A tiny camera needs one part that holds its lens over the image sensor, keeps out the light of the lamps beside it, and spaces two round boards, each 9.6 mm across. Datum: the front face of the camera board, and its axis.

- Image sensor: 2.1 mm square, 1 mm high, on the axis. Allow 0.7 mm of height for small chips round it, within 8.2 mm.
- Lens: 2.95 mm across, 2 mm long, front face at 3.3 mm. It needs 0.3 mm of travel either way for focusing, and is then glued.
- Lamp board: back face at 1.2 mm, 0.4 mm thick, with a 4.6 mm hole to be centred on.
- Behind it stand six resistors, 3.2 mm from the axis, at 10° and every 60°. Each needs a clear circle of 1.2 mm.
- Three 0.4 mm pins join the boards, 3.7 mm from the axis, at 40°, 220° and 280°. Their solder lands are 1.05 mm across.

Black resin goes round the outside later. We make 50 a year.

Lens, sensor and lamp board must share one axis, so I turn barrel, flange and bore in one chucking. At 50 a year that also saves a mould. Black ABS rod blocks the light and cuts cleanly.

The bore is 3.0 mm. It guides the lens, and the sensor's corners fit it too: 2.1 mm square is 2.97 mm across the diagonal. So the sensor itself centres the holder.

The flange is 9.6 mm across and 1.2 mm high, the distance between the boards. A room 8.4 mm wide and 0.75 mm deep clears the chips, and lets the 1 mm high sensor reach 0.25 mm into the bore. The barrel, 4.4 mm across, centres the lamp board in its 4.6 mm hole and ends level with the lens at 3.3 mm.

Nine holes of 1.2 mm follow in a drilling jig. Six take the resistors. The three for the pins are wider than the solder lands, so the iron heats no plastic under them.

The part in CadQuery (millimetres):

```python
"""Lens holder. Light-tight lid over the camera board. One bore takes the lens and the image sensor's corners; the barrel centres the LED ring."""

import math
import cadquery as cq

BOND = 0.05  # play of a bonded seat, on the diameter
CAMERA_D = 9.6
HOLDER_HEIGHT = 1.2
HOLDER_ROOM_D, HOLDER_ROOM_DEPTH = 8.4, 0.75
BARREL_D, BARREL_HEIGHT, BARREL_CHAMFER = 4.4, 3.3, 0.2
LENS_D = 2.95
LENS_CHAMFER, PILOT_CHAMFER = 0.15, 0.1
LED_COUNT = 6
LED_TURN = 10
RESISTOR_CIRCLE_R, RESISTOR_ROOM_D = 3.2, 1.2  # one resistor behind each LED
PIN_CIRCLE_R = 3.7
PIN_PASS_D = 1.2
PIN_ANGLES = [LED_TURN + 360 / LED_COUNT * gap for gap in (0.5, 3.5, 4.5)]  # uneven, so the ring fits one way


def on_circle(radius, angle):
    return radius * math.cos(math.radians(angle)), radius * math.sin(math.radians(angle))


PIN_PLACES = [on_circle(PIN_CIRCLE_R, angle) for angle in PIN_ANGLES]
LED_ANGLES = [LED_TURN + k * 360 / LED_COUNT for k in range(LED_COUNT)]
RESISTOR_PLACES = [on_circle(RESISTOR_CIRCLE_R, angle) for angle in LED_ANGLES]

barrel = cq.Workplane("XY").circle(BARREL_D / 2).extrude(BARREL_HEIGHT).faces(">Z").edges().chamfer(BARREL_CHAMFER)
room = cq.Workplane("XY").circle(HOLDER_ROOM_D / 2).extrude(HOLDER_ROOM_DEPTH)

holder = (
    cq.Workplane("XY")
    .circle(CAMERA_D / 2)
    .extrude(HOLDER_HEIGHT)
    .union(barrel)
    .cut(room)
    .faces(">Z")
    .workplane()
    .hole(LENS_D + BOND)
)
holder = holder.faces(">Z").edges(cq.selectors.RadiusNthSelector(0)).chamfer(LENS_CHAMFER)
holder = holder.faces("|Z").faces(">Z[1]").edges(cq.selectors.RadiusNthSelector(0)).chamfer(PILOT_CHAMFER)
holder = holder.pushPoints(PIN_PLACES).hole(PIN_PASS_D)
holder = holder.pushPoints(RESISTOR_PLACES).hole(RESISTOR_ROOM_D)

result = holder
```
